This is the fixed half of a drone arm's fold. Origin: arm axis in the joint's butt plane; x outward, y toward the hinge, z up.

- Arm: 35 mm spigot, bonded, ending at x = −48; 2.6 mm peg holes on its +y side at x = −79 and −73.35.
- Hinge: 6 mm pin, 28 long, upright at x = 0, y = 12.5, fixed here.
- Moving half: butts at x = 0 below y = 7.5. Its knuckle is 16 mm thick, 17.8 with washers and spring (z −8.5 to 9.3), and reaches x = −6. Folded 110°, it stops on a face at x = −11.5.
- Locking collar: slides here, bores 39.2 and 42.8 mm. Closed, its 45° flange pulls outward from x = −40. To open, its back end slides 27 mm, from x = −44 to x = −71, where the head of the second peg's M2.5 screw must stop it. It carries no seal of its own; a 39 × 2 O-ring at x = −34.5 must drag on it.
- Cable plug: passes a 22.5 mm circle at y = −4.5.
- Load: 120 N upward at x = 378.
- 1,800 a year.

Nearly every fit here is round and on one axis, so the socket is turned from 6061-T6, then milled for the fork and cable way. The pin's hole is reamed through both cheeks in one pass, 0.02 mm under the pin, to hold it.

A 39 mm sleeve guides the collar's flange, and a 42.5 mm head fills its bore with 0.15 mm a side. A 45° cone between them takes the collar's pull. The O-ring sits in a groove 2.6 mm wide with a 39.4 mm root.

The spigot's seat is 35.3 mm, which leaves room for adhesive, and 34 mm long. Two tapped M2.5 holes peg it.

The slot's floor is the fold's stop. A 23 mm bore passes the plug. At the 37 mm waist, over a 33 mm hollow, 120 × 409 = 49 N m gives 27 MPa.

The part in FreeCAD (millimetres):

```python
"""Fork socket."""

import FreeCAD as App
import Part
from FreeCAD import Vector

BUTTON_HEAD = {2.5: (4.7, 1.4, 1.5), 3: (5.7, 1.65, 2), 4: (7.6, 2.2, 2.5), 6: (10.5, 3.3, 4)}  # ISO 7380: across, high, key
BOND_GAP = 0.3
TUBE_D = 35
SPIGOT_L = 34
SLEEVE_D = 39
FORK_BACK = -82
FORK_SCREW_X = -79
PEG_SCREW = 2.5
LOCK_TRAVEL = 27
HEAD_D = 42.5
HEAD_WAIST = (37, -31, -18)
COLLAR_FLANGE = 4
FLANGE_PLAY = 0.2
CABLE_BORE = 23
CABLE_Y = -4.5
SOCKET_HOLLOW = 33
FORK_WEB = 16
PIN_D = 6
PIN_Y = 12.5
PIN_PRESS = 0.02
KNUCKLE_TIP = 6
KNUCKLE_W = 16
FORK_SLOT = 11.5
HINGE_WASHER = (6.1, 12, 0.5)
DISC_FITTED = 0.8
ORING_X = -34.5
ORING_GROOVE = 2.6
ORING_ROOT = 39.4
COLLAR_BACK = -44
FORK_SCREWS = (FORK_SCREW_X, COLLAR_BACK - LOCK_TRAVEL - BUTTON_HEAD[PEG_SCREW][0] / 2)  # the second one stops the open collar


def along_x(points):
    """A lathe profile of (radius, x) points."""
    corners = [Vector(x, r, 0) for r, x in points]
    return Part.Face(Part.makePolygon(corners + corners[:1]))


SLEEVE_R, HEAD_R, SEAT_R = SLEEVE_D / 2, HEAD_D / 2, (TUBE_D + BOND_GAP) / 2
CONE_X = COLLAR_BACK + COLLAR_FLANGE - FLANGE_PLAY / 2
FORK_OUTSIDE = [(SLEEVE_R - 0.5, FORK_BACK), (SLEEVE_R, FORK_BACK + 0.5), (SLEEVE_R, CONE_X), (HEAD_R, CONE_X + HEAD_R - SLEEVE_R), (HEAD_R, KNUCKLE_TIP - 1), (HEAD_R - 1, KNUCKLE_TIP)]
FORK_GROOVES = [(ORING_ROOT, ORING_X - ORING_GROOVE / 2, ORING_X + ORING_GROOVE / 2), HEAD_WAIST]
FORK_INSIDE = [(SEAT_R + 0.5, FORK_BACK), (SEAT_R, FORK_BACK + 0.5), (SEAT_R, FORK_BACK + SPIGOT_L), (SOCKET_HOLLOW / 2, FORK_BACK + SPIGOT_L), (SOCKET_HOLLOW / 2, -FORK_WEB)]
KNUCKLE_Y = CABLE_Y + CABLE_BORE / 2 + 0.5
CHEEKS = (-KNUCKLE_W / 2 - HINGE_WASHER[2], KNUCKLE_W / 2 + HINGE_WASHER[2] + DISC_FITTED)

X, Y, Z = Vector(1, 0, 0), Vector(0, 1, 0), Vector(0, 0, 1)

fork = along_x([*FORK_OUTSIDE, (0, KNUCKLE_TIP), (0, -FORK_WEB), *FORK_INSIDE[::-1]]).revolve(Vector(), X, 360)
for d, start, end in FORK_GROOVES:
    groove = along_x([(d / 2, start), (d / 2, end), (HEAD_R + 1, end), (HEAD_R + 1, start)])
    fork = fork.cut(groove.revolve(Vector(), X, 360))
fork = fork.cut(Part.makeBox(KNUCKLE_TIP, HEAD_D, HEAD_D, Vector(0, KNUCKLE_Y - HEAD_D, -HEAD_D / 2)))
fork = fork.cut(Part.makeCylinder(CABLE_BORE / 2, FORK_WEB, Vector(-FORK_WEB, CABLE_Y, 0), X))
fork = fork.cut(Part.makeBox(HEAD_D, HEAD_D, CHEEKS[1] - CHEEKS[0], Vector(-FORK_SLOT, CABLE_Y, CHEEKS[0])))
fork = fork.cut(Part.makeCylinder((PIN_D - PIN_PRESS) / 2, HEAD_D, Vector(0, PIN_Y, -HEAD_D / 2), Z))
for x in FORK_SCREWS:
    fork = fork.cut(Part.makeCylinder(PEG_SCREW / 2, 12, Vector(x, SLEEVE_R - 6, 0), Y))

result = fork.removeSplitter()
Part.show(result)
```
